This nut clamps the inner rings of two bearings on a ball screw and serves as the stop for a belt pulley.

From the rear bearing's face, which is the datum:
- Screw: M10 x 1 up to 9.5 mm, then an 8 mm shaft.
- Inner ring: 16 mm outside; the seal around it must stay free.
- A fixed retainer surrounds the nut up to 5.5 mm, with a hexagonal opening 19.1 mm across flats.
- The pulley's face has to stop at 10 mm.
- Tightening torque 8 Nm, from the rear; the nut must then be locked against turning.
- Thrust: 2,100 N pulling on the nut, on top of the clamp. It turns at 3,000 rpm, both ways.
- 400 a year.

The bearings run true only if the clamping face is square to the thread, so both are cut in one chucking, from free-cutting steel.

The length is set by the pulley's stop at 10 mm. The front half is a 15 mm nose that presses on the inner ring alone. The rear half is a hexagon of 16 mm across flats with its corners turned to 17.8 mm, which clears the retainer's opening by 0.65 mm a side. It projects 4.5 mm behind the retainer, enough for a thin spanner or a socket.

For locking, an M3 cross hole takes a set screw. It lies 7.5 mm from the face, so it can be reached behind the retainer. The 8 Nm clamp with about 8/(0.2 × 0.010) = 4 kN, more than the 2,100 N of thrust, so the rings stay shut.

The part in FreeCAD (millimetres):

```python
"""Locknut."""

import math

import FreeCAD as App
import Part
from FreeCAD import Vector

EDGE = 0.3
JOURNAL_D = 10
SPACER_D = 15
LOCKNUT_FLATS, LOCKNUT_LEN, LOCKNUT_NOSE, LOCK_SCREW_D = 16, 10, 5, 3
LOCKNUT_D, LOCKNUT_BEVEL = 17.8, 0.8
LOCK_SCREW_AT = (LOCKNUT_NOSE + LOCKNUT_LEN) / 2


def half_section(outside):
    """The face to revolve about z between an outline and the axis."""
    corners = [(0, outside[0][1]), *outside, (0, outside[-1][1])]
    points = [Vector(0, -d / 2, z) for d, z in corners]
    return Part.Face(Part.makePolygon(points + points[:1]))


def pin_outline(d, start, end, edge=EDGE):
    return [(d - 2 * edge, start), (d, start + edge), (d, end - edge), (d - 2 * edge, end)]


def hexagon(flats):
    r = flats / 2 / math.cos(math.radians(30))
    points = [Vector(r * math.cos(math.radians(a)), r * math.sin(math.radians(a)), 0)
              for a in range(0, 360, 60)]
    return Part.Face(Part.makePolygon(points + points[:1]))


LOCKNUT = [
    *pin_outline(SPACER_D, 0, LOCKNUT_NOSE)[:2], (SPACER_D, LOCKNUT_NOSE),
    (LOCKNUT_D, LOCKNUT_NOSE), (LOCKNUT_D, LOCKNUT_LEN - LOCKNUT_BEVEL), (LOCKNUT_FLATS - 1, LOCKNUT_LEN)]

nut = half_section(LOCKNUT).revolve(Vector(0, 0, 0), Vector(0, 0, 1), 360)
nut = nut.common(hexagon(LOCKNUT_FLATS).extrude(Vector(0, 0, LOCKNUT_LEN)))
nut = nut.cut(Part.makeCylinder(JOURNAL_D / 2, LOCKNUT_LEN + 2, Vector(0, 0, -1)))
nut = nut.cut(Part.makeCylinder(
    LOCK_SCREW_D / 2, LOCKNUT_FLATS, Vector(0, 0, LOCK_SCREW_AT), Vector(0, 1, 0)))

result = nut.removeSplitter()
Part.show(result)
```
